- Joins two small servos in a robot arm's wrist: it swings on the pitch servo and carries the roll servo below.
- 300 a year, dry indoor use.
- Datum: pitch axis (along x), midway between horn and idler. The hand hangs toward -z; +y points to the elbow.
- Pitch servo: horn face at x -14.5, idler at +14.5, 16 across, four pilots each on a circle of 12. Its case lies 10 above and below the axis, from y -9.5 to +24.5. The bracket swings 25° back toward that long end, and 150° forward.
- Roll servo: output downward on x 1.4, y 0; back face at z -19. The case runs from x -23.1 to 10.9, 20 wide. Pilots in the back face at x -21.1 and 8.9, y ±8.
- Two plugs, 9.5 x 3.8, enter that back face from above at x -8.3, y ±8.1.
- Stall torque about the pitch axis: 0.52 N m.

Two ears on a plate do the whole job, printed in PLA with the plate on the bed and the ears upright.

The pitch servo's chamfered nose corner sweeps a radius of 13.1. The plate's top at z -16 clears it, and its 3 mm end on the roll servo's back. The plate runs past one ear to x -24.2, because two of the roll servo's screws sit out there. The screw heads are sunk 1.8 deep and leave 1.2 under them. Notches 13 wide in both edges let the plugs in.

At 25° back, the plate's square edge would rise to 9.8 mm below the pitch axis and touch the case, which lies at 10. A bevel of 1.5 clears it.

The ears are 2.5 thick and 30 apart, with lands that leave 29.2 over the servo's 29. A saddle on the horn's side stops against the rim, so the bracket finds its centre before the screws go in.

The part in CadQuery (millimetres):

```python
"""Wrist bracket."""

import cadquery as cq

PLATE = 3  # floors and plates of the prints
FIT = 0.1  # play between the saddle and the horn's rim, on the radius
M2_HOLE = 2.4
M2_SINK = 4.4
SINK_FLOOR = 1.2  # what stays under a sunk M2 head
FORK_PLAY = 0.2  # between a fork and its idler; the horn's side is the datum
SADDLE_H = 2
SADDLE_FOOT = 3
SADDLE_R = 6
SMALL_H = 23
SMALL_HORN_D, SMALL_HORN_T, SMALL_PCD = 16, 3, 12
SMALL_SPAN = SMALL_H / 2 + SMALL_HORN_T
SMALL_ROW, SMALL_FORE, SMALL_AFT = 8, -7.5, 22.5  # XL330 corner fixings, 16 x 30
SMALL_CORNERS = [(x, y) for x in (-SMALL_ROW, SMALL_ROW) for y in (SMALL_FORE, SMALL_AFT)]
CHEEK_W = 35
CHEEK_GAP = 30
EAR_R, WRIST_DROP, WRIST_PLATE_W, WRIST_PLATE_END, ROLL_X = 9, 16, 22.4, -24.2, 1.4
WRIST_NOTCH_X, WRIST_NOTCH_W, WRIST_NOTCH_DEPTH, WRIST_BEVEL = -7.7, 13, 6.5, 1.5


def fork_seat(horn_d, span, gap, land_r, saddle_r=SADDLE_R):
    """What a fork has between its cheeks, with the horn toward -x and the link toward -z: a land for the horn and one for the idler,
    whose cones lead the fork on, and a saddle in which the horn's rim stops and centres it."""
    saddle = cq.Solid.makeCone(
        saddle_r,
        saddle_r - SADDLE_H,
        SADDLE_H,
        cq.Vector(-gap / 2, 0, saddle_r - SADDLE_FOOT - horn_d / 2),
        cq.Vector(1, 0, 0),
    )
    rim = cq.Workplane("YZ").circle(horn_d / 2 + FIT).extrude(span, both=True)
    seat = cq.Workplane(obj=saddle).cut(rim)
    for side, height in ((-1, gap / 2 - span), (1, gap / 2 - span - FORK_PLAY)):
        land = cq.Solid.makeCone(
            land_r, land_r - height, height, cq.Vector(side * gap / 2, 0, 0), cq.Vector(-side, 0, 0)
        )
        seat = seat.union(cq.Workplane(obj=land))
    return seat


wrist = (
    cq.Workplane("XY", origin=(WRIST_PLATE_END, 0, -WRIST_DROP - PLATE))
    .box(CHEEK_W / 2 - WRIST_PLATE_END, WRIST_PLATE_W, PLATE, centered=(False, True, False))
    .faces(">Z")
    .edges(">Y")
    .chamfer(WRIST_BEVEL)  # clears the pitch servo when the hand swings back
)
notches = (  # over the sockets of the roll servo
    cq.Workplane("XY", origin=(0, 0, -WRIST_DROP))
    .pushPoints([(WRIST_NOTCH_X, s * WRIST_PLATE_W / 2) for s in (-1, 1)])
    .rect(WRIST_NOTCH_W, 2 * WRIST_NOTCH_DEPTH)
    .extrude(PLATE, both=True)
)
wrist = wrist.cut(notches)

for side in (-1, 1):  # ears
    ear = (
        cq.Workplane("YZ", origin=(side * CHEEK_GAP / 2, 0, 0))
        .moveTo(-EAR_R, -WRIST_DROP)
        .lineTo(EAR_R, -WRIST_DROP)
        .lineTo(EAR_R, 0)
        .threePointArc((0, EAR_R), (-EAR_R, 0))
        .close()
        .extrude(side * (CHEEK_W - CHEEK_GAP) / 2)
    )
    wrist = wrist.union(ear)

wrist = wrist.union(fork_seat(SMALL_HORN_D, SMALL_SPAN, CHEEK_GAP, SMALL_HORN_D / 2 + 0.5))

horn_screws = (
    cq.Workplane("YZ")
    .polarArray(SMALL_PCD / 2, 0, 360, 4)
    .circle(M2_HOLE / 2)
    .extrude(CHEEK_W, both=True)
)
wrist = wrist.cut(horn_screws)

# XL330 corner fixings, 16 x 30
wrist = (
    wrist.copyWorkplane(cq.Workplane("XY", origin=(0, 0, -WRIST_DROP)))
    .pushPoints([(ROLL_X - y, -x) for x, y in SMALL_CORNERS])
    .cboreHole(M2_HOLE, M2_SINK, PLATE - SINK_FLOOR)
)

result = wrist
```
